Seal a removable end panel against a vehicle hull. The panel is 692 × 248 mm. Behind it the hull has an opening of 656 × 216 mm on the same middle, with 8 mm corners.

Ten M5 screws, in blind nuts that let no water past the thread, hold the panel: at x = ±338 with z = ±101 and 0, and at x = ±124 with z = ±101. The last four sit on round-ended ears, 20 mm wide, that reach into the opening. Round every screw stands a steel spacer 8 mm across, which fixes the gap between hull and panel at 2 mm.

The joint has to keep out dust and splashed water to IP54, and survive the panel being taken off for service. The spacers must not drop while the panel is being offered up. Each vehicle has two such joints, so 60 a year.

The gap is fixed at 2 mm, so the free thickness decides the squeeze. I take 3 mm closed-cell EPDM foam, which is pressed by a third. It conforms to painted sheet at low force and soaks up no water.

The gasket is cut in one piece from self-adhesive sheet and stuck to the hull, so it stays there when the panel comes off. Its outside matches the panel. Its inside follows the hull opening, ears included, so the seal is 18 mm wide at the ends and 16 mm along the long sides, with no joints.

Screw holes of 8 mm, the same as the spacers, give the foam no grip, and a hole cut slightly large lets its spacer drop during assembly. So the holes are 7 mm, and the foam is stretched 1 mm over each spacer and holds it. On the ears this leaves 6 mm of foam round the spacer.

CAD program (build123d, mm):

```python
"""Panel gasket, drawn flat with its hull side at Z = 0. X is the brief's x and Y its z, both from the panel's middle."""

from build123d import *

GASKET_T = 3
SPACER_D = {4: 7, 5: 8, 6: 12, 10: 20}  # by screw: rings in the gaskets that the screws clamp through
SPACER_GRIP = 1  # each hole is this much smaller than its spacer, so that the foam holds it
PANEL_W = 692
PANEL_H = 248
PANEL_Z = 385
OPENING_W, OPENING_H = 656, 216
SCREW_Y, EAR_Y, EAR_W, SCREW_Z = 338, 124, 20, 101
PANEL_SCREWS = [(s * y, PANEL_Z + z) for s in (-1, 1) for y in (SCREW_Y, EAR_Y) for z in (-SCREW_Z, SCREW_Z)] + [(s * SCREW_Y, PANEL_Z) for s in (-1, 1)]


def corners(pitch_x, pitch_y=None):
    return [(x * pitch_x / 2, y * (pitch_y or pitch_x) / 2) for x in (-1, 1) for y in (-1, 1)]


def circles(plane, d, places):
    with BuildSketch(plane) as holes:
        with Locations(*places):
            Circle(d / 2)
    return holes.sketch


def cut_through(sketch, reach):
    extrude(sketch, amount=reach, both=True, mode=Mode.SUBTRACT)


def end_opening(plane):
    """The service opening in an end wall, about its middle, with four ears for screws."""
    with BuildSketch(plane) as opening:
        RectangleRounded(OPENING_W, OPENING_H, 8)
        with Locations(*corners(2 * EAR_Y, 2 * (SCREW_Z + EAR_W))):
            SlotCenterToCenter(2 * EAR_W, EAR_W, rotation=90, mode=Mode.SUBTRACT)
    return opening.sketch


def on_panel(places, middle=(0, PANEL_Z)):
    return [(middle[0] - y, z - middle[1]) for y, z in places]


outside = (PANEL_W, PANEL_H)
opening = end_opening(Plane.XY)
screws = {5: on_panel(PANEL_SCREWS)}

with BuildPart() as sheet:
    with BuildSketch():
        RectangleRounded(*outside, 4)
    extrude(amount=GASKET_T)
    cut_through(opening, GASKET_T)
    for d, places in screws.items():
        cut_through(circles(Plane.XY, SPACER_D[d] - SPACER_GRIP, places), GASKET_T)

result = sheet.part
```
